A padded chair back slides down over two steel uprights, and this is the stiff board inside it. Measure from the middle of its lower edge, in the plane of the uprights' axes.

- Uprights: round, 20 mm, at 75 mm left and right, ending 244 mm up. Their tips can be 1.5 mm out of place sideways.
- The lower edge stands on a 4 mm steel strap between the uprights. Two M6 screws come up through it, 36 mm either side of the middle, and reach 24 mm into the board. They carry the chair, 7.3 kg, when it is lifted by its back.
- A thin lid will be glued on behind, and foam goes round the front and edges.

At proof load a sitter pushes back with 450 N, 296 mm up, which presses each upright's tip against the board with about 270 N. Keep within 300 x 300 x 30 mm, and keep it light. 800 a year.

The uprights have to disappear into the board, so it needs depth: 25 mm plywood, 288 mm square, routed from the rear face.

Two channels 24 mm wide and 20.5 mm deep take the uprights. Their floors, 4.5 mm thick, lie against the fronts of the tubes, so the sitter's push goes straight from wood to steel. The 2 mm on each side takes up the tips' scatter. The channels run 261 mm up and end in a half circle, past the tips, so the strap alone sets the height.

Between them a pocket of 106 x 248 mm removes weight, leaving 10 mm ribs beside the channels and a 20 mm rail at the bottom. Two 7.5 mm holes are drilled up through the rail for M6 T-nuts, pressed in from the pocket. Their flanges bear on the rail's inner face and take the lifting load. The pocket's depth just admits a 19 mm flange.

The part in CadQuery (millimetres):

```python
"""Front core. Both channels lie wholly in this board, and a sitter presses their floors onto the uprights.

The origin is the board's middle, 144 mm above its lower edge, in the plane of the uprights' axes; y points up the board, z to the sitter.
"""

import cadquery as cq

TUBE_D = 20
UPRIGHT_X = 75
UPRIGHT_TOP = 100
BACK_W, BACK_CORNER = 304, 26  # of the foam, inside the cloth
RIM = 8
FRONT_CORE = 25
CHANNEL_W, CHANNEL_DEPTH, TIP_ROOM = 24, 20.5, 5  # the uprights bear on the floors; width and length take up their scatter
POCKET_W, POCKET_R, RAIL = 106, 7, 20  # the pocket lightens the core and houses two T-nuts
NUT_D = 7.5
LOCK_X = 36
CORE_W, CORE_CORNER = BACK_W - 2 * RIM, BACK_CORNER - RIM
POCKET_L = CORE_W - 2 * RAIL
GLUE_Z = TUBE_D / 2 - CHANNEL_DEPTH  # the core's glue line, from the plane of the uprights
CORE_EDGE = cq.Plane(origin=(0, -CORE_W / 2, 0), xDir=(1, 0, 0), normal=(0, -1, 0))  # in the pad: the core's lower edge, z pointing down and out
LOCKS = [(side * LOCK_X, 0) for side in (-1, 1)]

glue_plane = cq.Workplane("XY", origin=(0, 0, GLUE_Z))

# the channels run out through the core's lower edge
channel_y = UPRIGHT_TOP + TIP_ROOM + CHANNEL_W / 2 - CORE_W / 2
channels = (
    glue_plane
    .pushPoints([(side * UPRIGHT_X, channel_y) for side in (-1, 1)])
    .slot2D(CORE_W, CHANNEL_W, 90)
    .extrude(CHANNEL_DEPTH)
)

pocket = (
    glue_plane
    .rect(POCKET_W, POCKET_L)
    .extrude(CHANNEL_DEPTH)
    .edges("|Z")
    .fillet(POCKET_R)
)

core = (
    glue_plane
    .rect(CORE_W, CORE_W)
    .extrude(FRONT_CORE)
    .edges("|Z")
    .fillet(CORE_CORNER)
    .cut(channels)
    .cut(pocket)
    .copyWorkplane(cq.Workplane(CORE_EDGE))
    .pushPoints(LOCKS)
    .hole(NUT_D, RAIL)
)

result = core
```
